Each end of a resistance winding on a ceramic tube needs a terminal. The winding carries 5.8 A rms, in pulses of 18.9 A.

Requirements:
- It sits on a tube of 60 mm outside diameter, which varies by 1 % from firing, and must be tight on each one.
- The 1.2 mm nichrome wire arrives along the tube and is spot welded to the terminal over a length of 8 mm.
- Along the tube there are 16 mm between the last turn and the end of the cement.
- Cement later covers everything up to 34.2 mm from the tube's axis.
- A lead with an M4 ring lug is screwed on below the tube, under a 9 mm washer, clear of the cement.
- An earthed surface lies 65 mm below the axis; keep 10 mm of air to it.
- Temperature about 270 °C, in air.
- 8,000 a year.

A closed ring can't suit a tube whose girth varies by 1.9 mm either way (1 % of π × 60). So this is a slit ring with two ears. The welder's jaws pinch it tight on its own tube and weld the ears into one tab. That grip is lost when hot: from 20 to 270 °C the steel's girth grows by 0.5 mm and the ceramic's by less than 0.2 mm. The cement then keeps the band in place.

It is cut from 1 mm stainless 430 and bent. Zinc would not last at 270 °C, and stainless takes the spot welds of the nichrome. The strip is 10 mm wide, enough for the 8 mm of wire and the 9 mm washer. Beside the lug's hole one ear alone still has 5.5 mm² for 5.8 A, or 1.1 A/mm².

The 4.5 mm hole lies 44 mm from the axis. The washer's edge then comes to 39.5 mm, 5 mm clear of the cement. The tab ends at 50 mm and leaves 15 mm of air to the earthed surface.

The model, in CadQuery:

```python
"""Terminal band. The welder's jaws pinch it tight round the tube, whatever its fired girth, and weld the ears into one tab."""

from math import cos, radians, sin, tan
import cadquery as cq

CLEAR = {3: 3.4, 4: 4.5, 5: 5.5}  # clearance holes, ISO 273
TUBE_D = 60
BAND_W = 10
BAND_T = 1
BAND_OPEN = 12  # degrees from the slit to the end of the ring
BAND_SCREW, BAND_EAR = 44, 50  # from the axis
TAB_FACE = BAND_T + 0.02  # from the middle of the welded seam


def band_corners(r, x):
    """On one side of a band: where the ring ends, and where its tangent meets the ear."""
    a = radians(BAND_OPEN)
    return (r * sin(a), -r * cos(a)), (x, -r * cos(a) - (r * sin(a) - x) * tan(a))


def band(d, t, width, face, ear, holes, screw):
    """A slit ring with two ears."""
    outer_end, outer_knee = band_corners(d / 2 + t, face)
    inner_end, inner_knee = band_corners(d / 2, face - t)
    part = (
        cq.Workplane("XY")
        .moveTo(*outer_end)
        .threePointArc((0, d / 2 + t), (-outer_end[0], outer_end[1]))
        .lineTo(-outer_knee[0], outer_knee[1])
        .lineTo(-face, -ear)
        .lineTo(t - face, -ear)
        .lineTo(-inner_knee[0], inner_knee[1])
        .lineTo(-inner_end[0], inner_end[1])
        .threePointArc((0, d / 2), inner_end)
        .lineTo(*inner_knee)
        .lineTo(face - t, -ear)
        .lineTo(face, -ear)
        .lineTo(*outer_knee)
        .close()
        .extrude(width / 2, both=True)
    )
    for knee, radius in ((outer_knee, t), (inner_knee, 2 * t)):
        part = (
            part.edges("|Z")
            .filter(lambda e: abs(e.Center().y - knee[1]) < 0.01)
            .fillet(radius)
        )
    drill = (
        cq.Workplane("YZ")
        .pushPoints(holes)
        .circle(CLEAR[screw] / 2)
        .extrude(face + t, both=True)
    )
    return part.cut(drill)


TERMINAL_BAND = dict(d=TUBE_D, t=BAND_T, width=BAND_W, face=TAB_FACE, ear=BAND_EAR, holes=[(-BAND_SCREW, 0)], screw=4)

result = band(**TERMINAL_BAND)
```
